The left front arm of a small quadcopter is a channel, open below, that holds three motor wires. We need the piece that closes it and also stands the craft on the ground.

Datum: motor axis; x outward along the arm, y aft, z up from the arm's lower face.

- Motor cup: 16.3 mm bore up to z 1.1, where a ledge narrows it to 15.4; motor screw heads hang down to z 2.4.
- Channel: 6.4 wide on y 0 from the cup to x −54.4, tapering to 2.4 at x −64.4. It then bends through (−70.4, 1.7) and (−71, −0.8) to (−74.3, 5.2) and (−75.6, 1.5).
- Hinge eye: radius 5.8 about (−78.4, 3.9); stay clear of it.
- Arm's underside: z 0 out from x −56.4, rising to z 5.5 at x −62.4.
- Bosses for 1.4 mm screws: 3 mm across, ending at z 2.4, at x −48.4, −23.4 and −3.4.
- Ground: z −28.5.

A hard landing puts 10 N straight up on the foot. Outdoors, dry. 100,000 a year.

Closing the channel and carrying the landing load can be one ABS moulding, which saves a separate leg and its screws.

The cover is 1.1 mm thick and sinks between the arm's walls with 0.12 mm of play a side, so the walls locate it. It follows the step in the underside up to the hinge eye. In the cup it thickens to 2.2 mm to carry the leg, still 0.2 mm below the motor's screw heads.

The leg tapers from 6.2 x 9.6 mm to about 3.5 x 5.5 mm above a bevelled tip. It is hollow from above with 1.1 mm walls, and solid for the last 4 mm. The hollow draws straight out of the mould and avoids a thick section that would sink, except at the tip: about 3.5 mm thick, it may sink a little, which does a foot no harm.

The foot stands 0.8 mm outboard of the motor axis and 1.7 mm aft of it, well inside the ledge round the cup. The cover's rim laps that ledge by 0.3 mm, so 10 N presses the cover against ledge and boss and does not pull on the screws. Should the boss at x −3.4 touch first, the cover tips about it until it meets the ledge, and the next screw, 20 mm inboard, holds at most 10 × 4.2/20 = 2.1 N. Screw heads are sunk, with 1.1 mm of plastic under each.

The part in CadQuery (millimetres):

```python
"""Front cover left. The origin lies on the hinge axis, level with the arm's lower face; the motor axis is at x 78.4, y -3.9."""

import math
import cadquery as cq

DRAFT = 1.0
SLIGHT = 0.6
SMALL_CLEAR = 1.7
SMALL_HEAD_ROOM = 3.0

Z = 28.5
MOTOR = (78.4, -3.9)  # along and across the arm
RAMP = (16, 22)  # where the underside drops from the root to the full depth
SCREWS = (30, 55, 75)  # of the cover
# the narrow way of the wires through the root, from the trailing flank round the eye to the leading flank
SLOT = ((14, -2.7), (8, -2.2, 3), (4.1, 1.3), (2.8, -2.4), (7.4, -4.7, 4), (14, -5.1))
ARM_HALF = 4.3
ARM_WALL = 1.1
ROOT_Z = 5.5
ARM_TOP = 11.5
CUP_D = 18.5
COVER_SEAT = (1.3, 2.4)  # under the screw head, under the arm's boss
LEG_PLATE = 2.2  # the front cover's thickness in the cup
LEG_TOP, LEG_TIP = (1.8, 0.3, 6.2, 9.6), (0.8, 1.7, 3.4, 5.4)  # middle from the motor's axis, sizes
EYE_R = 5.75
CLEAR = 0.12


def slope(degrees):
    return math.tan(math.radians(degrees))


def outline(corners, at, grow):
    """The wire through counterclockwise corners (x, y, radius), moved outward by grow, at a height."""
    up = cq.Vector(0, 0, 1)
    spots = [cq.Vector(c[0], c[1], at) for c in corners]
    bends = []
    for k, here in enumerate(spots):
        come = (here - spots[k - 1]).normalized()
        go = (spots[(k + 1) % len(spots)] - here).normalized()
        here = here + (come + go).cross(up) * (grow / (1 + come.dot(go)))
        if len(corners[k]) > 2:
            r = corners[k][2] + math.copysign(grow, grow * come.cross(go).z)
            half = math.acos(come.dot(go)) / 2
            bends.append([
                here - come * (r * math.tan(half)),
                here + (go - come).normalized() * (r / math.cos(half) - r),
                here + go * (r * math.tan(half)),
            ])
        else:
            bends.append([here])
    edges = []
    for bend, after in zip(bends, bends[1:] + bends[:1]):
        if len(bend) == 3:
            edges.append(cq.Edge.makeThreePointArc(*bend))
        edges.append(cq.Edge.makeLine(bend[-1], after[0]))
    return cq.Wire.assembleEdges(edges)


def arm_room():
    """The channel under the arm. It narrows to a slot in the root, which bears the loads of the stops."""
    trail, lead = (MOTOR[1] + way * (ARM_HALF - ARM_WALL) for way in (1, -1))
    wide = RAMP[1] + 2
    corners = [(wide, trail), *SLOT, (wide, lead), (MOTOR[0], lead), (MOTOR[0], trail)]
    start, end = -1, ARM_TOP - ARM_WALL
    return cq.Workplane(obj=cq.Solid.makeLoft([
        outline(corners, start, -CLEAR),
        outline(corners, end, -CLEAR - (end - start) * slope(DRAFT)),
    ], True))


def leg_level(down, grow=0.0):
    """Section of the leg at this depth under the cup."""
    x, y, a, b = (p + (q - p) * down / Z for p, q in zip(LEG_TOP, LEG_TIP))
    return (
        cq.Sketch()
        .rect(a + 2 * grow, b + 2 * grow)
        .vertices()
        .fillet(1.5 + grow)
        .moved(cq.Location(cq.Vector(MOTOR[0] + x, MOTOR[1] + y, -down)))
    )


# A flat that leaves room for the gate's vestige.
cover_end = MOTOR[0] + CUP_D / 2 - ARM_WALL - 0.5
screws = [(u, MOTOR[1]) for u in SCREWS]

# Sunk between the arm's walls.
layer = (
    cq.Workplane("XZ")
    .polyline([
        (-40, ROOT_Z),
        (RAMP[0], ROOT_Z),
        (RAMP[1], 0),
        (130, 0),
        (130, ARM_WALL),
        (RAMP[1] + 0.4 * ARM_WALL, ARM_WALL),
        (RAMP[0] + 0.4 * ARM_WALL, ROOT_Z + ARM_WALL),
        (-40, ROOT_Z + ARM_WALL),
    ])
    .close()
    .extrude(50, both=True)
)
cup = (
    cq.Workplane("XY", origin=(*MOTOR, -1))
    .circle(CUP_D / 2 - ARM_WALL - CLEAR)
    .extrude(3)
)
eye = cq.Workplane("XY").circle(EYE_R + 0.3).extrude(20)
gate = cq.Workplane("XY", origin=(cover_end, 0, -2)).box(130 - cover_end, 60, 5, centered=(False, True, False))
cover = arm_room().union(cup).intersect(layer).cut(eye).cut(gate)

plate = (
    cq.Workplane("XY", origin=(*MOTOR, 0.5))
    .circle((CUP_D - 2 * ARM_WALL - 1.6) / 2)
    .extrude(LEG_PLATE - 0.5, taper=3)
)
bosses = (
    cq.Workplane("XY", origin=(0, 0, 0.5))
    .pushPoints(screws)
    .circle((SMALL_HEAD_ROOM + 2.1) / 2)
    .extrude(COVER_SEAT[1] - 0.5, taper=SLIGHT)
)
heads = (
    cq.Workplane("XY", origin=(0, 0, -1))
    .pushPoints(screws)
    .circle(SMALL_HEAD_ROOM / 2)
    .extrude(COVER_SEAT[0] + 1)
)
holes = cq.Workplane("XY").pushPoints(screws).circle(SMALL_CLEAR / 2).extrude(4)
cover = cover.union(plate).union(bosses).cut(heads).cut(holes)

leg = (
    cq.Workplane("XY")
    .placeSketch(leg_level(-0.5), leg_level(Z - 0.7), leg_level(Z, -0.6))
    .loft(ruled=True)
)
hollow = (
    cq.Workplane("XY")
    .placeSketch(leg_level(-3, -ARM_WALL), leg_level(Z - 4, -ARM_WALL))
    .loft(ruled=True)
)

result = cover.union(leg).cut(hollow)
```
